- Holds a drone's folded arm beside the body during transport. Two are used upright and two upside down.
- Datum: a point on the beam's flat outer face; y runs along the folded arm, x outward, z square to both.
- Beam: 50 mm high, its outer face upright and its length at 17.5° to y; four M4 threads at y = ±24, z = ±9 mm.
- Arm: a 50 mm carbon tube, centre at x = 72.5, z = 67.8 mm, in a glued rubber liner 3 mm thick. It swings in from outboard.
- The arm's hinge is 215 mm away along y. A pod of about 4.5 kg sits 780 mm from the hinge.
- Load: if the rest carries all of the pod, 160 N, and twice that on rough tracks.
- Rain, dust and washing.
- 4,000 a year.

The tube arrives from outboard, so the rest is a bracket with a jaw open on that side. The jaw is 56 mm across, for tube and liner. Its throat narrows slightly past the middle, which keeps the liner in place, and then flares to guide the arm in.

At 4,000 a year it is moulded in glass-filled nylon. A solid block 34 mm thick would sink and warp, so rounded pockets core it from both faces down to a 2 mm web in the middle. Ribs of 2 mm cross between them and a 2.5 mm rim follows the outline. The load thus runs through a deep, thin-walled truss.

The mould opens along the tube. The four 4.5 mm screw holes run across that, so a slide forms them. They sit in a 4.5 mm flange, 62 mm long, that spreads the pull over the beam's face. For that the whole back is flat, with no draft; the slide that forms the holes forms it too. With 0.5° of draft both ways from the middle, it would touch the beam along a ridge and stand 0.2 mm off at the screws, which would bend the flange as they are tightened. The part is symmetrical about its web, so it also works upside down.

The model, in CadQuery:

```python
"""Arm rest. Rounded pockets core it from both sides, down to a middle web."""

import math
import cadquery as cq

FRAME_PITCH = 11
FOLD_PITCH = 6.5
HINGE_X = 235
BEAM_X = 170
BEAM_W = 25
BEAM_KINK = FRAME_PITCH + FOLD_PITCH
WALL = 2.5
THIN_CORNER_R = 1
RIB_ROOT_R = 0.6
ARM_OFFSET = -20
TUBE_D = 50
REST_W, REST_RUN, REST_BOLTS, LINER_T = 34, 215, [(y, z) for y in (-24, 24) for z in (-9, 9)], 3
REST_RIB, REST_WEB = 2, 2
BACK_STOCK = 0.7  # drawn behind the beam's face and cut off, so that the draft doesn't reach the back
REST_REACH = HINGE_X - ARM_OFFSET - BEAM_X - BEAM_W / 2
REST_RISE = REST_RUN * math.tan(math.radians(BEAM_KINK))
Z = cq.Vector(0, 0, 1)


def inset(points, by):
    """The corners of a counterclockwise outline whose sides have moved inward."""
    corners = [cq.Vector(*p) for p in points]
    normals = [Z.cross(b - a).normalized() for a, b in zip(corners[-1:] + corners, corners)]
    moved = [p + (m + n) * (by / (1 + m.dot(n))) for p, m, n in zip(corners, normals, normals[1:] + normals[:1])]
    return [(p.x, p.y) for p in moved]


def rest_profile(by=0):
    """A bracket whose jaw opens outboard; with by, what lies inside its rim."""
    x, z, r = REST_REACH, REST_RISE, TUBE_D / 2 + LINER_T
    rim = inset(
        [
            (-BACK_STOCK, -20),
            (10, -20),
            (x + 14, z - r - 8),
            (x + 14, z + r + 6),
            (x - 22, z + r + 11),
            (x - 46, z + 14),
            (21, 37),
            (-BACK_STOCK, 22 - BACK_STOCK * 15 / 21),
        ],
        by,
    )
    jaw = [
        (x + 4, z - (r + by - 2)),
        (x + 16, z - (r + by)),
        (x + 16, z + r + by),
        (x + 4, z + r + by - 2),
    ]
    return (
        cq.Sketch()
        .polygon([*rim, rim[0]])
        .polygon([*jaw, jaw[0]], mode="s")
        .push([(x, z)])
        .circle(r + by, mode="s")
        .reset()
        .clean()
    )


cells = (
    rest_profile(WALL + THIN_CORNER_R)
    .rect(10 + 2 * THIN_CORNER_R, 100, mode="s")
    .reset()
    .push([(43, 37)])
    .rarray(16, 1, 4, 1)
    .rect(REST_RIB + 2 * THIN_CORNER_R, 200, mode="s")
    .reset()
    .push([(43, 37)])
    .rarray(1, 18, 1, 7)
    .rect(200, REST_RIB + 2 * THIN_CORNER_R, mode="s")
    .reset()
    .clean()
)
mouths = [
    cq.Sketch().face(cell.outerWire().offset2D(THIN_CORNER_R)[0])
    for cell in cells.faces().vals()
    if cell.Area() > 3
]
pockets = cq.Workplane(
    obj=cq.Compound.makeCompound(
        [
            cq.Workplane("XZ", origin=(0, REST_W / 2, 0))
            .placeSketch(mouth)
            .extrude((REST_W - REST_WEB) / 2, taper=0.7)
            .faces("<Y")
            .edges()
            .fillet(RIB_ROOT_R)
            .val()
            for mouth in mouths
        ]
    )
)

flange = (
    cq.Workplane("XZ")
    .moveTo((4.5 - BACK_STOCK) / 2, 0)
    .rect(4.5 + BACK_STOCK, 32)
    .extrude(31, taper=0.5)
)
bracket = (
    cq.Workplane("XZ")
    .placeSketch(rest_profile())
    .extrude(REST_W / 2, taper=0.5)
    .union(flange)
    .mirror("XZ", union=True)
)
# the inside corners between the flange and the bracket's sides
bracket = bracket.edges(
    cq.selectors.BoxSelector((0, -REST_W / 2 - 1, -16.5), (5, REST_W / 2 + 1, 16.5))
).fillet(RIB_ROOT_R)
bracket = bracket.cut(cq.Workplane("YZ").rect(100, 100).extrude(-5))  # the flat back, formed by the slide
bracket = bracket.cut(pockets).cut(pockets.mirror("XZ"))
bracket = bracket.cut(cq.Workplane("YZ").pushPoints(REST_BOLTS).circle(4.5 / 2).extrude(4.5))

result = bracket
```
